- Starts the camera: half a press focuses, a full press records. The operator must know it from the plastic keys beside it by touch alone.
- Two-stage switch: plunger Ø2.5, its top at z = 0 on the key's axis, switch body 4 mm lower. 1 N, then 2.4 N, over 0.5 mm in all; it springs back by itself.
- The housing's front wall lies between z 3.3 and 5.3 and has a Ø6.8 hole.
- A side wall stands 3.8 mm from the axis.
- The key may not drop out, nor rest on the switch with any force.
- 3,000 a year; no budget for another mould.
- Outdoors.

Touch decides the material. Aluminium feels colder and harder than the plastic beside it, and turning it from bar needs no mould. Stem, flange and socket are cut first, then the key is held on its stem for the face. It is 6061-T6, anodised.

The head is 6.4 mm across in the 6.8 mm hole and stands 1.3 mm proud, more than twice the 0.5 mm travel. Its edge has a crisp 0.3 mm chamfer.

A 7.3 mm flange, 1 mm thick, retains it and clears the side wall by about 0.15 mm. The flange stays 0.4 mm behind the front wall, so the switch is free at rest.

A turned socket can't have crush ribs, so it is a plain 2.6 mm bore, 1.5 mm deep, and the plunger is glued in.

The part in CadQuery (millimetres):

```python
"""Camera key."""

import cadquery as cq

SEAM_Y = 10.5  # from the handle's axis to the face on which the switch's board lies, with a liner between
GLUE = 0.1
FACE_Y = -24
FACE_T = 2
KEY_D = 6.4
KEY_PROUD = 1.3
KEY_FLANGE_D = 7.3
KEY_FLANGE_T = 1
KEY_STEM_D = 4.5
KEY_CHAMFER = 0.3
SOCKET_DEPTH = 1.5
KEY_FLOAT = 0.4  # between flange and housing, so that no tolerance holds a switch down
BOARD_T = 1
LINER_T = 0.2
MAIN_Y = -SEAM_Y - LINER_T - BOARD_T
SWITCH_H = 7
PLUNGER_D = 2.5


def key_profile():
    """Half section of a front key from its stem's end up to its rim; z = 0 is the top of the switch's plunger."""
    face = MAIN_Y - FACE_Y - SWITCH_H
    seat = face - FACE_T - KEY_FLOAT
    return [(KEY_STEM_D / 2, -SOCKET_DEPTH), (KEY_STEM_D / 2, seat - KEY_FLANGE_T), (KEY_FLANGE_D / 2, seat - KEY_FLANGE_T),
            (KEY_FLANGE_D / 2, seat), (KEY_D / 2, seat), (KEY_D / 2, face + KEY_PROUD)]


socket = cq.Workplane("XY").circle((PLUNGER_D + GLUE) / 2).extrude(-SOCKET_DEPTH)
key = (
    cq.Workplane("XZ")
    .polyline([(0, -SOCKET_DEPTH), *key_profile(), (0, key_profile()[-1][1])])
    .close()
    .revolve(360, (0, 0), (0, 1))
    .cut(socket)
    .faces(">Z")
    .edges()
    .chamfer(KEY_CHAMFER)
)

result = key
```
